- A sprung lever that keeps a trumpet's drain shut and opens it when a finger presses its tail toward the tube.
- Datum: the pivot, a 3.7 mm pin standing 5.4 mm off the skin of a 12.5 mm tube bent to 23 mm radius. On the tail's side the bend ends 34° round from the pivot, and the tube runs on straight.
- Drain: centred on the skin 9.1 mm toward the tube and 14.2 mm along it from the pivot. Its axis leans 29° from the pivot's own normal to the tube.
- A cork, 8 mm across and 4 mm thick, lies on the drain; its back is 4.8 mm off the skin.
- The spring's coils leave 2.5 mm between them on the pin. Its loop lifts the tail: 48 N mm shut, 85 N mm after 20°.
- Breath: 0.2 bar on a 4.4 mm rim. Lift: 2 mm or more.
- Saliva and sweat. 4,000 a year.

The drain's axis passes 16.8 mm from the pivot, so the spring presses the cork down with 48/16.8 = 2.9 N. Breath lifts with only 0.3 N.

The lever is one brass casting, nickel-plated against saliva. It is 2.4 mm thick at the pivot, to stand between the coils with 0.1 mm of play, and has 1.2 mm of metal round its 3.8 mm hole. At one end a 10 mm cup holds the glued cork in a recess 1.6 mm deep, which leaves 2.4 mm of cork free to bed on the rim.

The tail curves back over the tube and lands on it after 20°, so the tube is the stop. By then the cork has risen 16.8 x sin 20° = 5.7 mm. The tail ends in a 15 x 7 mm paddle, at whose middle a finger needs at most 85/19.3 = 4.4 N. Even the full 85 N mm puts only 44 MPa in the 2.2 mm thick tail.

The model, in OpenSCAD:

```openscad
// Main water key.

$fn = 96;
eps = 0.01;

solder_play = 0.05;
tube_d = 12.5;
tuning_corner = 23;
tail_root = [3.8, 1.7];
main_key = [tuning_corner, 27, 56, [tail_root, [2.4, 11], [-4.5, 24.5]]];
pivot_h = 5.4;
pivot_d = 3.8;
key_t = 2.4;
paddle_l = 15;
paddle_w = 7;
tail_t = 2.2;
neck_t = 2.3;
cheek_w = 6.2;
nipple_h = 0.8;
cork_d = 8;
cork_t = 4;
cup_d = 10;
cup_h = 3;
cup_depth = 1.6;
cup_fillet = 0.8;

function arc(centre, r, a0, a1, n = 48) =
    [for (i = [0:n]) let (a = a0 + (a1 - a0) * i / n) centre + r * [cos(a), sin(a)]];

// Centre of the circle through three points.
function arc_centre(p) =
    let (u = p[1] - p[0], v = p[2] - p[0], uu = u * u, vv = v * v)
    p[0] + [v.y * uu - u.y * vv, u.x * vv - v.x * uu] / (2 * cross(u, v));

// Round-ended slot along an arc, counterclockwise from start to end.
module slot_arc(centre, start, end, width) {
    r = norm(start - centre);
    a0 = atan2(start.y - centre.y, start.x - centre.x);
    a1 = atan2(end.y - centre.y, end.x - centre.x);
    polygon(concat(
        arc(centre, r + width / 2, a0, a1),
        arc(end, width / 2, a1, a1 + 180),
        arc(centre, r - width / 2, a1, a0),
        arc(start, width / 2, a0 + 180, a0 + 360)
    ));
}

function crook_centre(key) = [-key[0] - tube_d / 2 - pivot_h, 0];

// On the crook's skin at the drain, with z outward.
module key_seat(key) {
    translate(crook_centre(key))
        rotate(key[1] - key[2])
            translate([key[0] + tube_d / 2, 0, 0])
                rotate([0, 90, 0])
                    children();
}

// Point in the key's plane, y along the seat and z out from it.
function seat_point(key, y, z) =
    let (a = key[1] - key[2])
    crook_centre(key)
        + (key[0] + tube_d / 2 + z) * [cos(a), sin(a)]
        + y * [-sin(a), cos(a)];

cup_mouth = nipple_h + cork_t - cup_depth;

// Leaves the tail root straight down and bends to the cup.
module key_neck(key) {
    end = seat_point(key, cup_d / 2 - 1.2, cup_mouth + cup_h - 1);
    d = end - tail_root;
    r = -(d * d) / (2 * d.x);
    slot_arc(tail_root - [r, 0], end, tail_root, neck_t);
}

module tail(key_tail) {
    slot_arc(arc_centre(key_tail), key_tail[0], key_tail[2], tail_t);
}

module cheek() {
    hull()
        for (x = [0, 2])
            translate([x, 0]) circle(d = cheek_w);
}

module paddle(key_tail) {
    intersection() {
        linear_extrude(8, center = true) tail(key_tail);
        translate([0, key_tail[2].y + 2.3 - paddle_l / 2, 0])
            rotate([90, 0, 90])
                linear_extrude(20, center = true)
                    scale([paddle_l / 2, paddle_w / 2]) circle(r = 1);
    }
}

module cup() {
    translate([0, 0, cup_mouth])
        rotate_extrude()
            polygon(concat(
                [[0, 0], [cup_d / 2, 0]],
                arc([cup_d / 2 - cup_fillet, cup_h - cup_fillet], cup_fillet, 0, 90),
                [[0, cup_h]]
            ));
}

module cork() {
    translate([0, 0, cup_mouth - eps])
        cylinder(h = cup_depth + eps, r = cork_d / 2 + solder_play);
}

module water_key(key) {
    difference() {
        union() {
            paddle(key[3]);
            linear_extrude(key_t, center = true) {
                tail(key[3]);
                cheek();
                key_neck(key);
            }
            key_seat(key) cup();
        }
        key_seat(key) cork();
        cylinder(h = key_t + 2 * eps, d = pivot_d, center = true);
    }
}

water_key(main_key);
```
